- Opens and shuts the water in a spray gun at 248 bar when the trigger pushes it; 3,000 a year.
- Datum: the upstream face of a hardened seat, bore 5 mm, with a 45-degree land out to 5.4 mm.
- Downstream, a 5 mm passage runs to 10 mm from the datum, and the water leaves it sideways. A 4 mm guide bore follows, from 10 to 27 mm, and must not leak outward.
- The trigger's 4 mm steel pin rests 34.5 mm downstream. It moves the part up to 2.3 mm upstream, and must never hold it off its seat.
- Upstream: a 9 mm chamber with a closing spring, 5.4 mm inside and 7 mm outside.
- Flow 17 L/min; tap water, some grit.

Water pressure holds the valve shut with 24.8 MPa on a 5.2 mm circle, 527 N, and the trigger has to push all of that through a stem under 4 mm thick. Cone and stem are therefore one piece of 420 stainless, turned, hardened and ground. The hard tip also resists the trigger's pin, and the hard cone resists grit.

The 45-degree cone matches the seat's land and grows to a 7 mm head, which leaves 1 mm all round in the chamber. A 5 mm stub behind it centres the spring.

Past the seat the stem narrows to 2.4 mm for 11.2 mm. That doubles the water's way through the 5 mm passage, from about 7 to 15 mm², and the neck still sees only 117 MPa. An O-ring groove, also 2.4 mm, lies where the ring stays inside the guide through the full stroke. The tip ends 0.5 mm short of the trigger's pin, so the cone always reaches its seat.

The part in FreeCAD (millimetres):

```python
"""Poppet. z runs upstream along its axis; the datum, the seat's upstream face, lies at z = 23."""

import FreeCAD as App
import Part
from FreeCAD import Vector

TRIGGER_PIVOT = (-18, -12)
POPPET_Y = -21
POPPET_SEAT = 23

POPPET_STEM = 4
SEAT_BORE, SEAT_LAND = 5, 0.2  # a hardened ring, pressed in, with a ground land of 45 degrees
TRIGGER_NOSE = (TRIGGER_PIVOT[0] + 4.5, POPPET_Y - 0.8)
NOSE_PIN = 4
TRIGGER_PLAY = 0.5  # lets the poppet always reach its seat
POPPET_TIP = TRIGGER_NOSE[0] + NOSE_PIN / 2 + TRIGGER_PLAY
POPPET_BACK = POPPET_SEAT + 4.5
POPPET_CONE = POPPET_SEAT - SEAT_BORE / 2 - SEAT_LAND
POPPET = [
    (POPPET_STEM - 0.6, POPPET_TIP),
    (POPPET_STEM - 0.04, POPPET_TIP + 0.3),
    *[(d, POPPET_CONE + d / 2) for d in (POPPET_STEM - 0.04, 7)],
    (7, POPPET_BACK),
    (5, POPPET_BACK),
    (5, POPPET_BACK + 2.5),
    (4, POPPET_BACK + 3),
]
POPPET_GROOVES = [(2.4, 3, 1.4), (2.4, 11, POPPET_SEAT - 11.8)]  # d, z, w

profile = [(0, POPPET[0][1]), *[(d / 2, z) for d, z in POPPET], (0, POPPET[-1][1])]
wire = Part.makePolygon([Vector(x, 0, z) for x, z in profile + profile[:1]])
part = Part.Face(wire).revolve(Vector(0, 0, 0), Vector(0, 0, 1), 360)

for d, z, w in POPPET_GROOVES:
    base = Vector(0, 0, z)
    ring = Part.makeCylinder(POPPET_STEM, w, base).cut(Part.makeCylinder(d / 2, w, base))
    part = part.cut(ring)

result = part
Part.show(result)
```
